The robot's lower forearm swings round a fixed post on the end of its link. Heights are from the link's underside.

- Link: floor face at 6, a Ø16 hole through it, six M4 screws from below on Ø38, one of them in the link's outward direction.
- Steel bearings 25 x 37 x 7 at 12 to 19 and 45.5 to 52.5, slid on from above. Their inner rings' faces reach Ø28.8; the outer rings turn. A sleeve round the stem, Ø25.1 inside and Ø28 outside, stands between the inner rings.
- A fixed pulley presses on the upper inner ring. Its recess, Ø25, ends at 57.4. It has two Ø3 pins on Ø17, which reach down to 53, and four M4 screws on Ø15 at 45° to them. The pins' line lies 3.7° clockwise from the link's outward direction, which sets the hand straight.
- A turning part surrounds the foot with a Ø50 recess.

Forearm, hand and wafer, about 3.5 kg at 0.3 m, tilt the post with 10 N m. Vacuum, up to 80 °C. 300 a year.

Tilt at this post is magnified at the wafer, so it is one solid piece with a broad foot. It is turned from 430 stainless bar, which grows with heat nearly as the steel bearings do, and the stem is ground so that both bearings slide on closely.

The foot is Ø48, which leaves 1 mm to the turning recess, and 5 thick for the six M4 threads. A Ø16 spigot centres it in the link.

Above the foot, a Ø28 shoulder 1 mm high carries the lower inner ring alone and keeps the outer ring off the foot. The weakest section is the grinding groove there, Ø24.4: 10,000 / 1,426 = 7 MPa. Strength is no concern.

The stem ends at 57, 0.4 short of the pulley's recess. The pulley therefore clamps the bearings and never lands on the post. Four M4 threads in the top draw it down, and two pin holes key it, turned by 3.7° as the hand requires.

The model, in CadQuery:

```python
"""Lower elbow post."""

import math
import cadquery as cq

LINK = 300
FIT = 0.04
LEAD_IN, EDGE = 0.5, 0.3  # chamfers of seats and spigots; of edges that a hand meets
SHORT_RELIEF, RELIEF_D = 1, 0.6  # groove at a ground shoulder: wide at a short seat, and off the diameter
PIN_D = 3
PIN_L = 8
PITCH = {4: 0.7}

B6805_BORE, B6805_OUTSIDE = 25, 37
LINK_Z = 801
FOREARM_Z = 851
LINK_FLOOR = 6
BELT_PITCH = 5
FIXED_TEETH = 30
WRIST_TEETH = 60
POST_SPIGOT, POST_FOOT_D, POST_FOOT_T = 16, 48, 5  # elbow post
POST_TOP = 7  # above the forearm's underside
ELBOW_BEARING_Z = LINK_FLOOR + POST_FOOT_T + 1


def timing(near, far):
    """The least turn at which the near pulley meshes with its belt."""
    r0, r1 = (teeth * BELT_PITCH / (2 * math.pi) for teeth in (near, far))
    slant = math.asin((r1 - r0) / LINK)
    cord = r0 * (math.pi / 2 - slant) + LINK * math.cos(slant) + r1 * (math.pi / 2 + slant)
    return math.remainder(180 + math.degrees(cord / r0), 360 / near)


FIXED_TIMING = timing(FIXED_TEETH, WRIST_TEETH)  # of the fixed pulley on its post, so that the hand stands radial

foot, top = LINK_FLOOR + POST_FOOT_T, FOREARM_Z - LINK_Z + POST_TOP
shoulder = B6805_BORE + round((B6805_OUTSIDE - B6805_BORE) * 0.28)  # touches the inner ring only

spigot_r, foot_r, seat_r = (POST_SPIGOT - FIT) / 2, POST_FOOT_D / 2, B6805_BORE / 2
relief_r = (B6805_BORE - RELIEF_D) / 2

# Half the section of the turned piece
part = (
    cq.Workplane("XZ")
    .polyline([
        (0, 0.5),
        (spigot_r - LEAD_IN, 0.5),
        (spigot_r, 0.5 + LEAD_IN),
        (spigot_r, LINK_FLOOR),
        (foot_r - EDGE, LINK_FLOOR),
        (foot_r, LINK_FLOOR + EDGE),
        (foot_r, foot - EDGE),
        (foot_r - EDGE, foot),
        (shoulder / 2, foot),
        (shoulder / 2, ELBOW_BEARING_Z),
        (relief_r, ELBOW_BEARING_Z),
        (relief_r, ELBOW_BEARING_Z + SHORT_RELIEF),
        (seat_r, ELBOW_BEARING_Z + SHORT_RELIEF),
        (seat_r, top - LEAD_IN),
        (seat_r - LEAD_IN, top),
        (0, top),
    ])
    .close()
    .revolve(360, (0, 0, 0), (0, 1, 0))
)

# Tapped holes through the foot, for the screws from the link
part = part.cut(
    cq.Workplane("XY", origin=(0, 0, foot))
    .polarArray(38 / 2, 0, 360, 6)
    .circle(4 / 2)
    .extrude(-POST_FOOT_T)
)

# Blind tapped holes, drilled three pitches deeper than the thread
for diameter, depth in ((4, 9.5), (4 - PITCH[4], 9.5 + 3 * PITCH[4])):
    part = part.cut(
        cq.Workplane("XY", origin=(0, 0, top))
        .polarArray(15 / 2, 45 + FIXED_TIMING, 360, 4)
        .circle(diameter / 2)
        .extrude(-depth)
    )

# Pin holes
part = part.cut(
    cq.Workplane("XY", origin=(0, 0, top))
    .polarArray(17 / 2, FIXED_TIMING, 360, 2)
    .circle(PIN_D / 2)
    .extrude(-PIN_L / 2)
)

result = part
```
